A coloured plastic trim band runs round the nose of a driverless truck. It is held at the front by two screws, and there is nothing behind them to screw into. Design the piece that provides it.

Datum: the middle of a steel shelf's front edge, at its underside. The shelf is 6.35 mm thick and reaches 218 mm to each side.

1. Two M6 screws enter from the front at 340 mm to each side, 27.7 mm below the datum.
2. The band's inner faces seat there in the plane of the shelf's front edge.
3. Allow a pull or push of 200 N at either screw, from a hand on the band.
4. Indoor use, 600 a year.

The screws lie 122 mm beyond the shelf's ends and below it, so the part is a crossbar with two drooping arms. I cut it in one piece from 9.5 mm S235 plate by laser and weld it upright under the shelf, flush with its front edge. One piece keeps both screw points in one plane, and the thickness takes an M6 thread directly.

Under the shelf the bar is only 14 mm deep, since the shelf stiffens it there. The arms grow to 26 mm at their ends, which gives each thread 10 mm of steel all round.

The arm is weakest where it leaves the shelf. A 200 N push bends it across its thickness: 200 x 122/(14 x 9.5²/6) = 116 MPa, half the yield of this steel.

The part in FreeCAD (millimetres):

```python
"""Band bar. The brief's datum is at (-296, 0, 1011.65); the truck's front is toward -x, and z is up."""

import math
import FreeCAD as App
import Part
from FreeCAD import Vector

T6 = 6.35
T10 = 9.53
T16 = 15.88
SIDES = (-1, 1)
LINK_Y = 188
LINK_GAP = 28
WEB_OUT = LINK_Y + LINK_GAP / 2 + T16
WALL = 4
BAND_SCREW, BAND_BAR_X = (340, 984), -296
WELL_Z = 1022
DECK_SHELF_TOP = WELL_Z - WALL


def outline(x, corners):
    """A face at x from corners (y, z), or (y, z, radius) where a corner is rounded."""
    points = [Vector(x, *c[:2]) for c in corners]
    arcs = []
    for k, here in enumerate(points):
        radius = corners[k][2] if len(corners[k]) > 2 else 0
        if not radius:
            arcs.append((here,))
            continue
        back = (points[k - 1] - here).normalize()
        on = (points[(k + 1) % len(points)] - here).normalize()
        half = back.getAngle(on) / 2
        leg = radius / math.tan(half)
        middle = here + (back + on).normalize() * (radius / math.sin(half) - radius)
        arcs.append((here + back * leg, middle, here + on * leg))
    edges = []
    for arc, following in zip(arcs, arcs[1:] + arcs[:1]):
        if len(arc) == 3:
            edges.append(Part.Arc(*arc).toShape())
        if (following[0] - arc[-1]).Length > 1e-6:
            edges.append(Part.LineSegment(arc[-1], following[0]).toShape())
    return Part.Face(Part.Wire(edges))


def mirrored(half):
    """The corners of a symmetric outline, from those of one half."""
    return half + [(-c[0], *c[1:]) for c in half[::-1]]


(y, z), top = BAND_SCREW, DECK_SHELF_TOP - T6
corners = mirrored([
    (WEB_OUT + 10, top),
    (y + 13, z + 13, 6),
    (y + 13, z - 13, 6),
    (y - 20, z - 13, 6),
    (WEB_OUT, top - 14, 20),
])
bar = outline(BAND_BAR_X, corners).extrude(Vector(T10, 0, 0))
for s in SIDES:
    bar = bar.cut(Part.makeCylinder(6 / 2, T10, Vector(BAND_BAR_X, s * y, z), Vector(1, 0, 0)))

result = bar
Part.show(result)
```
